This plate joins a small sewer crawler's hull to the flange that holds its camera head, and carries two lifting studs. Zero is the nose axis at the flange's back; y is up, z forward.

- Hull face at z = -8: four M4 screws at (±24, ±22). Cover above it: two M4 at (±23, 51.5).
- Flange: 98 mm round with flats 88 apart, held by four M3 screws from the front, on radius 42 at 30, 120, 210 and 300°.
- Central boss: 40 mm body, with a 46 × 3 mm collar against the hull.
- Studs: pointing sideways at y = 43, each with a 7 × 3.5 mm pilot and M5 thread to 9.5 mm deep. They stand out 13 mm, with chamfered 12 mm heads.
- Lock knob above the flange: reaches back to z = -2.9.

Everything must clear a 150 mm pipe, centred at y = 4.7, by 5 mm. One stud may carry 85 N. It works in sewage; 40 a year.

The plate is milled from 6061 and is 8 mm thick, which fills the gap between hull and flange. It follows the flange's outline, and a bridge on top reaches up to the cover's two screws.

Eight millimetres is too thin to hold a 7 mm stud pilot. Two ears therefore stand 6.5 mm forward beside the flange, 0.3 mm clear of its rim, and make the metal 14.5 mm thick at the studs.

The pipe sets the bridge's width. At 82 mm across, the edge of a stud's head lies 54 mm out and 42.8 mm above the pipe's centre, or 68.9 mm from it, which leaves 6.1 mm.

The hull's screw heads sink 4.1 mm so that the flange lies flat over them. The M3 holes are tapped in the plate. Between the ears the face is cut back 3.3 mm, which clears the knob by 0.4 mm.

The model, in CadQuery:

```python
"""Four nose plate. The flange's outline, with a bridge on top that is narrow enough to keep the lifting studs clear of a 150 pipe."""

import math
import cadquery as cq

PITCH = {3: 0.5, 4: 0.7, 5: 0.8, 8: 1.25}
CLEARANCE = {3: 3.4, 4: 4.5, 5: 5.5}
COUNTERBORE = {3: 6, 4: 7.5, 5: 9.5}
FOUR_FRONT, FOUR_NOSE_Z, FOUR_STUD = -134, 46, (-143.5, 89)
STUD_PILOT_D = 7
STUD_PILOT_L = 3.5
STUD_END = 9.5
NOSE_SCREWS = [(x, y) for x in (-24, 24) for y in (-22, 22)]
FLANGE_R = 49
FLANGE_FLAT = 44
PLATE_T = 8
FLANGE_SCREW_R = 42
FLANGE_SCREWS = (30, 120, 210, 300)
BOSS_R = 20
BOSS_COLLAR = (23, 3)
EAR_X, EAR_OUT, EAR_T, EAR_LOW, EAR_TOP, EAR_BEVEL = 27.5, 41, 6.5, 37, 56.5, 6
KNOB_RELIEF, HOOD_SCREWS, HOOD_SUNK = 3.3, [(-23, 51.5), (23, 51.5)], 5.5


def polar(r, angle):
    return r * math.cos(math.radians(angle)), r * math.sin(math.radians(angle))


def mirrored(spots):
    return [(-x, y) for x, y in spots]


def boss_hole(lead=0.5):
    """The boss's bore with a lead-in chamfer, and room for its collar underneath."""
    collar_r, collar_z = BOSS_COLLAR[0] + 0.2, BOSS_COLLAR[1] - PLATE_T
    return (
        cq.Workplane("XZ")
        .polyline([(0, 0), (BOSS_R + lead, 0), (BOSS_R, -lead), (BOSS_R, collar_z),
                   (collar_r, collar_z), (collar_r, -PLATE_T), (0, -PLATE_T)])
        .close()
        .revolve(360, (0, 0), (0, 1))
    )


def stud_hole(m=5, spare=1.6):
    """The seat of a lifting stud's pilot, and the thread behind it. In the ear on the +x side."""
    thread, core = STUD_END + spare * PITCH[m], (m - PITCH[m]) / 2
    depth = thread + spare * PITCH[m]
    tip = depth + core * math.tan(math.radians(20))
    place = (EAR_OUT, FOUR_STUD[1] - FOUR_NOSE_Z, FOUR_FRONT - PLATE_T - FOUR_STUD[0])
    return (
        cq.Workplane("XY", origin=place)
        .polyline([(0, 0), (0, STUD_PILOT_D / 2), (-STUD_PILOT_L, STUD_PILOT_D / 2), (-STUD_PILOT_L, m / 2),
                   (-thread, m / 2), (-thread, core), (-depth, core), (-tip, 0)])
        .close()
        .revolve(360, (0, 0), (1, 0))
    )


w, half = FLANGE_FLAT, [(EAR_OUT, EAR_LOW), (EAR_OUT, EAR_TOP - EAR_BEVEL), (EAR_OUT - EAR_BEVEL, EAR_TOP)]
bridge = half + mirrored(half[::-1])

plate = (
    cq.Workplane("XY")
    .circle(FLANGE_R)
    .extrude(-PLATE_T)
    .intersect(cq.Workplane("XY").rect(2 * w, 2 * w).extrude(-PLATE_T))
    .union(cq.Workplane("XY").polyline(bridge).close().extrude(-PLATE_T))
    .edges("|Z")
    .filter(lambda e: abs(e.Center().y - EAR_LOW) < 0.01 and abs(e.Center().x) < EAR_OUT - 1)
    .fillet(2.3)
)

# two ears over the flange's shoulders carry the lifting studs
ears = (
    cq.Workplane("XY")
    .polyline(bridge)
    .close()
    .extrude(EAR_T)
    .cut(cq.Workplane("XY").circle(FLANGE_R + 0.3).extrude(EAR_T))
    .cut(cq.Workplane("XY").rect(2 * EAR_X, 4 * w).extrude(EAR_T))
)

# clears the lock knob
relief = (
    cq.Workplane("XY")
    .center(0, (w + EAR_TOP + 8) / 2)
    .rect(2 * EAR_X, EAR_TOP + 8 - w)
    .extrude(-KNOB_RELIEF)
    .edges("|Z")
    .fillet(3.5)
)

plate = plate.union(ears).cut(relief).cut(boss_hole())
plate = (
    cq.Workplane("XY")
    .add(plate.vals())
    .pushPoints(NOSE_SCREWS)
    .cboreHole(CLEARANCE[4], COUNTERBORE[4], 4.1)
    .pushPoints([polar(FLANGE_SCREW_R, a) for a in FLANGE_SCREWS])
    .hole(3)
    .pushPoints(HOOD_SCREWS)
    .cboreHole(CLEARANCE[4], COUNTERBORE[4], HOOD_SUNK)
)

stud = stud_hole()
result = plate.cut(stud).cut(stud.mirror("YZ"))
```
